This layer joins the face of a cardboard robot to the parts behind it, and holds two ear servos together with a second frame glued to its rear. Dimensions are in mm from the centre line at desk level. Eye LEDs at (±38, 324) have flanges 5.8 in diameter and 1 thick behind the face. The torso's right-angled top corner lies in the same layer, its point at 253. Servos with their shafts at (±88, 366), 23.2 × 12.2 with tabs 32 across and the middle of the case 5.5 further down the slope, fall outward at 47.3 degrees, slide in from outside and stall at 0.17 N·m. Two level rib tabs, 30 × 2, pass through at (±33, 336). A screw head 5.7 in diameter and 1.65 high sits at (0, 369). The face hides everything up to 388 on the centre line. Indoor use; quantity one a year.

I use the neighbours themselves to locate this piece. Holes of 6.2 mm fit over the LED flanges and set it on the face, and a right-angled notch in the foot of its stem receives the torso's corner. No marking out is needed.

It is laser-cut from 2 mm card, thick enough to bury both the flanges and the 1.65 mm screw head. A brow 96 mm wide gives the LEDs their holes, and a bar above it runs out to the servos. There each fork has a seat 24 mm wide and 10.5 mm deep, open outward, and 5 mm prongs under the tabs. A stalled ear loads each tab with 0.17 / 0.028 = 6 N, shared with the frame behind.

Slots of 30.4 × 2.4 mm let the rib tabs dowel both frames together. The mast around the screw stops at 384 mm, 4 mm below the top of the face.

The model, in CadQuery:

```python
"""Head frame. First layer behind the head: the LEDs' flanges dowel it to the face, and its notch takes the torso's corner"""

import math
import cadquery as cq

BOARD = 2  # painted card of the figure and its frames
PLAY = 0.4  # tab in slot; the glue fills it
LEAD_IN = 1  # on the mouths of the forks
DIAGONAL = 230  # torso is a square that stands on a corner; the head is as wide, with a square chin and a flat top
TORSO_Z = 138
HEAD_HEIGHT, HEAD_TOP = 180, 110
EYE_X = 38
EYE_Z = 324
EAR_X, EAR_Z = 88, 366
TEMPLE = math.degrees(math.atan2(HEAD_HEIGHT - DIAGONAL / 2, (DIAGONAL - HEAD_TOP) / 2))
EAR_SEATS = [(-EAR_X, EAR_Z, 180 + TEMPLE), (EAR_X, EAR_Z, -TEMPLE)]
SERVO_LENGTH, SERVO_WIDTH = 23.2, 12.2
SERVO_MIDDLE = (SERVO_LENGTH - SERVO_WIDTH) / 2
FORK_WIDTH, FORK_ROOT, FORK_TIP, FORK_PLAY = 34, 26, 4, 0.8
BAR_HALF, BAR_BOTTOM, BAR_WAIST, BAR_TOP, BAR_CORNER = 94, 329, 346, 360, 66
BROW_HALF, BROW_BOTTOM = 48, 316
STEM_HALF, STEM_BOTTOM, STEM_WINDOW, STEM_WINDOW_Z = 20, 240, (24, 64), 292
MAST_HALF, MAST_TOP = 10, 384
RIB_TAB = 30
HEAD_RIB_SEATS = [(-33, 336), (33, 336)]
M3_HEAD_ROOM = 6.2
LED_FLANGE_ROOM = 6.2
WINDOW_R = 6
SENSOR_Z = 369


def mirrored(half):
    """An outline that is symmetric about x = 0, from its right half."""
    return [*half, *[(-x, y) for x, y in reversed(half) if x]]


def open_side(turn):
    """The side of a servo, +1 or -1 along its own y, that faces away from the figure."""
    return math.copysign(1, math.cos(math.radians(turn)))


def add_forks(plate, seats):
    """Two prongs round each servo, open away from the figure."""
    for x, z, turn in seats:
        side = open_side(turn)
        servo = cq.Workplane("XY", origin=(x, z, 0)).transformed(rotate=(0, 0, turn))
        fork = (
            servo.moveTo(SERVO_MIDDLE, side * (FORK_TIP - FORK_ROOT) / 2)
            .rect(FORK_WIDTH, FORK_ROOT + FORK_TIP)
            .extrude(BOARD)
        )
        pocket = servo.moveTo(SERVO_MIDDLE, 0).rect(SERVO_LENGTH + FORK_PLAY, SERVO_WIDTH + FORK_PLAY).extrude(BOARD)
        half = (SERVO_LENGTH + FORK_PLAY) / 2
        mouth = (
            servo.pushPoints([(SERVO_MIDDLE + u, side * FORK_TIP) for u in (-half, half)])
            .polygon(4, 2 * LEAD_IN)
            .extrude(BOARD)
        )
        plate = plate.union(fork).cut(pocket).cut(mouth)
    return plate


# The stem and bar behind the head, with the sensor's mast
frame = (
    cq.Workplane("XY")
    .polyline(mirrored([(STEM_HALF, STEM_BOTTOM), (STEM_HALF, BAR_BOTTOM), (BAR_HALF, BAR_BOTTOM), (BAR_CORNER, BAR_TOP),
                        (BAR_CORNER - BAR_TOP + BAR_WAIST, BAR_WAIST), (MAST_HALF, BAR_WAIST), (MAST_HALF, MAST_TOP)]))
    .close()
    .extrude(BOARD)
)
brow = (
    cq.Workplane("XY")
    .moveTo(0, (BROW_BOTTOM + BAR_BOTTOM) / 2)
    .rect(2 * BROW_HALF, BAR_BOTTOM - BROW_BOTTOM)
    .extrude(BOARD)
)
frame = add_forks(frame.union(brow), EAR_SEATS)

window = (
    cq.Workplane("XY")
    .moveTo(0, STEM_WINDOW_Z)
    .rect(*STEM_WINDOW)
    .extrude(BOARD)
    .edges("|Z")
    .fillet(WINDOW_R)
)
rib_slots = cq.Workplane("XY").pushPoints(HEAD_RIB_SEATS).rect(RIB_TAB + PLAY, BOARD + PLAY).extrude(BOARD)
torso = cq.Workplane("XY", origin=(0, TORSO_Z, 0)).polygon(4, DIAGONAL).extrude(BOARD)
leds = cq.Workplane("XY").pushPoints([(-EYE_X, EYE_Z), (EYE_X, EYE_Z)]).circle(LED_FLANGE_ROOM / 2).extrude(BOARD)
sensor = cq.Workplane("XY").moveTo(0, SENSOR_Z).circle(M3_HEAD_ROOM / 2).extrude(BOARD)

result = frame.cut(window).cut(rib_slots).cut(torso).cut(leds).cut(sensor)
```
